Housing of a double-acting air cylinder. Distances run rearward from the joint face with the front block.

- Front block: 64 mm square, corners on a 79 mm circle. Its 49.96 mm spigot enters 6.5 mm, with an O-ring 2 to 4 mm in.
- Four M4 x 65 cap screws on a 48.5 mm square enter from the rear, heads sunk, 6 to 8 mm into the block.
- Piston set: runs in 50 H8 and stops against a flat floor at 56.5 mm.
- Air must enter where the set stands back from the wall: 6.5 to 12 mm at the front stop, 52 to 56.5 mm at the rear.
- Two Rc1/8 connections on one side.
- Round 4 mm switches on all four sides, reading a 49 mm ring magnet.
- Loads: 15 bar proof; 6.4 kN blows on the floor, 30 to 42 mm across.
- -10 to 60 °C; 2,000 a year.

Switch grooves on four sides call for a constant section, and 2,000 pieces a year repay an extrusion die. The profile is solid 6063-T6, bored blind, so the 6 mm rear wall needs no joint. At proof pressure that wall bears 0.75 x 1.5 x (25 / 6)² = 20 MPa. Its corner has R1.5 against the blows.

The bore is honed and hard anodised for the seal. A 1.2 mm lead at 30 degrees lets the piston seal in.

The 7 mm side wall is too thin for a port drilled 9.4 mm deep, so a rib adds 5 mm and leaves 2.6 mm below the port. The 3 mm passages open 9 and 53.5 mm from the joint face, offset 2.5 mm from the ports to clear spigot and floor radius.

Eight grooves, 5.1 mm deep, leave 4.7 mm to the bore. Counterbores 4.2 mm deep hide the 4 mm screw heads and give 6.7 mm of screw in the block.

CAD program (build123d, mm):

```python
"""Body. z = 0 is its rear face and z = BODY_L the joint face with the front block; the port rib is on +y."""

import math
from build123d import *

BORE = 50  # H8 as finished: it is honed oversize, hard anodised and polished
EDGE = 0.2  # broken edges
POINT_ANGLE = 140  # of the twist drills
SQUARE = 64
CORNER_D = 79
RIB_W, RIB_H, RIB_R = 15, 5, 1
SLOT_PITCH, SLOT_MOUTH, SLOT_D, SLOT_SUNK = 26, 3.2, 4.2, 3  # C-slots for round 4 mm cylinder switches
DIE_R = 0.4  # least radius of the extrusion
RIB_TOP = SQUARE / 2 + RIB_H
BODY_L = 62.5
REAR_WALL, FLOOR_R = 6, 1.5  # the rated blow on the bumper puts about 70 MPa into this corner
BORE_LEAD, BORE_LEAD_ANGLE = 1.2, 30  # opens wider than the unsqueezed piston seal
PORT_END = 6.5  # from each end of the body
PORT_D = 9.73
PORT_TAP_DRILL = 8.4
PORT_THREAD_L, PORT_DRILL_L = 8, 9.4  # flat-bottomed; at 3 to 5 N m a fitting goes in about 5.5
PASSAGE_D = 3  # passes the exhaust at 500 mm/s
PASSAGE_OFFSET = 2.5  # the passages open clear of the floor's radius and of the spigot
PORTS = (PORT_END, BODY_L - PORT_END)
PASSAGES = (PORTS[0] + PASSAGE_OFFSET, PORTS[1] - PASSAGE_OFFSET)
TIE_SQUARE = 48.5
TIE_CLEAR = 4.5
TIE_CBORE_D, TIE_CBORE_L = 8, 4.2
CORNER_Y = math.sqrt(CORNER_D**2 - SQUARE**2) / 2  # where a flat meets the corner circle
UP = (Align.CENTER, Align.CENTER, Align.MIN)
DOWN = (Align.CENTER, Align.CENTER, Align.MAX)


def tan(degrees):
    return math.tan(math.radians(degrees))


def point_length(d):
    return d / 2 / tan(POINT_ANGLE / 2)


def circles(part, d, z):
    """The round edges about z of that diameter at that height."""
    return part.edges().filter_by(GeomType.CIRCLE).filter_by(lambda e: abs(2 * e.radius - d) < 1e-3 and (e.arc_center - Vector(0, 0, z)).length < 1e-3)


def tapped_hole(d, thread_l, drill_d, drill_l, flat=False):
    """The room of a countersunk blind tapped hole, from z = 0 downward."""
    with BuildPart() as hole:
        with BuildSketch(Plane.XZ):
            Polygon((0, 0), (0, -drill_l - (0 if flat else point_length(drill_d))), (drill_d / 2, -drill_l), (drill_d / 2, -thread_l),
                    (d / 2, -thread_l), (d / 2, -EDGE), (d / 2 + EDGE, 0), align=None)
        revolve(axis=Axis.Z)
    return hole.part


def body_profile():
    """The extruded section: the square with round corners, the port rib and eight switch slots."""
    with BuildSketch() as profile:
        Rectangle(SQUARE, SQUARE)
        Circle(CORNER_D / 2, mode=Mode.INTERSECT)
        with Locations((0, SQUARE / 2)):
            Rectangle(RIB_W, RIB_H, align=(Align.CENTER, Align.MIN))
        fillet(profile.vertices().group_by(Axis.Y)[-1], RIB_R)
        with PolarLocations(SQUARE / 2 - SLOT_SUNK, 4):
            with GridLocations(0, SLOT_PITCH, 1, 2):
                Circle(SLOT_D / 2, mode=Mode.SUBTRACT)
                Rectangle(SLOT_SUNK + 1, SLOT_MOUTH, align=(Align.MIN, Align.CENTER), mode=Mode.SUBTRACT)
        fillet(profile.vertices().filter_by(lambda v: min(abs(v.X), abs(v.Y)) < CORNER_Y - 1 and v.Y < SQUARE / 2 + 1), DIE_R)
    return profile.sketch


with BuildPart() as body:
    extrude(body_profile(), amount=BODY_L)
    with Locations((0, 0, REAR_WALL)):
        Cylinder(BORE / 2, BODY_L, align=UP, mode=Mode.SUBTRACT)
    fillet(circles(body, BORE, REAR_WALL), FLOOR_R)
    with Locations((0, 0, BODY_L)):
        Cone(BORE / 2, BORE / 2 + BORE_LEAD * tan(BORE_LEAD_ANGLE), BORE_LEAD, align=DOWN, mode=Mode.SUBTRACT)
    with Locations(-Plane.XY):
        with GridLocations(TIE_SQUARE, TIE_SQUARE, 2, 2):
            CounterBoreHole(TIE_CLEAR / 2, TIE_CBORE_D / 2, TIE_CBORE_L)
            Cone(TIE_CBORE_D / 2, TIE_CBORE_D / 2 + EDGE, EDGE, align=DOWN, mode=Mode.SUBTRACT)
    with Locations(*[Plane((0, RIB_TOP, z), z_dir=(0, 1, 0)) for z in PORTS]):
        add(tapped_hole(PORT_D, PORT_THREAD_L, PORT_TAP_DRILL, PORT_DRILL_L, flat=True), mode=Mode.SUBTRACT)
    with Locations(*[Plane((0, RIB_TOP, z), z_dir=(0, 1, 0)) for z in PASSAGES]):
        Hole(PASSAGE_D / 2, RIB_TOP - BORE / 2 + 1)

result = body.part
```
